- Joins a fly reel to the rod: its two ends slide into the hoods of a regular AFFTA reel seat.
- Standard sizes: 62 to 65 mm long, 12.5 to 13.7 mm wide, seat radius 9 to 9.6 mm, ends about 1 mm thick, tapering at 7 to 8°.
- Datum: the flat on the reel frame. It is 17.6 mm long, in a slot 13.1 mm wide and 1.1 mm deep, with two M2.5 threaded holes 11 mm apart along the rod. The metal at the holes is 3.3 mm thick, and the spool turns just behind it.
- The frame's round rims, 38.1 mm in radius about a centre 34.5 mm below the flat, pass beside the foot. The hoods need room above them.
- Load: 3.2 N·m tipping the reel sideways about the rod's direction.
- Rain, river water, bright finish. 1,500 a year.

The standard settles the ends, so the freedom is in the middle. The foot is milled from 6061-T6 bar, then polished and anodised.

It is 62 × 13 mm, with a 9.525 mm seat radius and tongues that taper at 7.5° to 1 mm. The length is on the standard's lower limit, so a short one must be rejected.

An 18 mm pedestal lifts the seat's floor 7.6 mm above the flat. At 15 mm from the middle that leaves about 4 mm under the tongue for the hood. A 1.6 mm radius eases each tongue's root. The block stops at 9.9 mm high, which leaves narrow flats along the seat instead of feather edges.

Two M2.5 × 6 cap screws sit in counterbores, with their heads 1.9 mm below the seat's floor, clear of the rod. They grip 3.2 mm and enter the frame 2.8 mm, short of the spool. Tipping pulls each with 3,210 / 6.5 / 2 = 247 N, or 73 MPa.

CAD program (FreeCAD, mm):

```python
"""Foot."""

from math import radians, tan
import FreeCAD as App
import Part
from FreeCAD import Vector

FOOT_L = 62
FOOT_W, FOOT_SEAT_R, FOOT_TIP_T, FOOT_TAPER = 13, 9.525, 1, 7.5
FOOT_H, FOOT_FLOOR, PEDESTAL_L, FOOT_ROOT_R, FOOT_CORNER_R = 9.9, 7.6, 18, 1.6, 2
FOOT_SCREW_PITCH = 11
FOOT_HOLE, FOOT_CBORE, FOOT_GRIP = 2.7, 5, 3.2

tip_r = FOOT_SEAT_R + FOOT_TIP_T
root_r = tip_r + (FOOT_L - PEDESTAL_L) / 2 * tan(radians(FOOT_TAPER))

axis = Vector(0, 0, FOOT_FLOOR + FOOT_SEAT_R)
profile = Part.makePolygon([
    axis + Vector(x, 0, r)
    for x, r in [
        (-FOOT_L / 2, FOOT_SEAT_R), (FOOT_L / 2, FOOT_SEAT_R),
        (FOOT_L / 2, tip_r), (PEDESTAL_L / 2, root_r),
        (PEDESTAL_L / 2, 2 * root_r), (-PEDESTAL_L / 2, 2 * root_r),
        (-PEDESTAL_L / 2, root_r), (-FOOT_L / 2, tip_r),
        (-FOOT_L / 2, FOOT_SEAT_R),
    ]
])
rod = Part.Face(profile).revolve(axis, Vector(1, 0, 0), 360)
root_edges = [
    e for e in rod.Edges
    if isinstance(e.Curve, Part.Circle) and abs(e.Curve.Radius - root_r) < 1e-4
]
rod = rod.makeFillet(FOOT_ROOT_R, root_edges)

foot = Part.makeBox(FOOT_L, FOOT_W, FOOT_H, Vector(-FOOT_L / 2, -FOOT_W / 2, 0))
corner_edges = [e for e in foot.Edges if e.BoundBox.ZLength > FOOT_H / 2]
foot = foot.makeFillet(FOOT_CORNER_R, corner_edges).common(rod)

for x in (-FOOT_SCREW_PITCH / 2, FOOT_SCREW_PITCH / 2):
    foot = foot.cut(Part.makeCylinder(FOOT_CBORE / 2, FOOT_H - FOOT_GRIP, Vector(x, 0, FOOT_GRIP)))
    foot = foot.cut(Part.makeCylinder(FOOT_HOLE / 2, FOOT_H + 1, Vector(x, 0, -1)))

result = foot.removeSplitter()
Part.show(result)
```
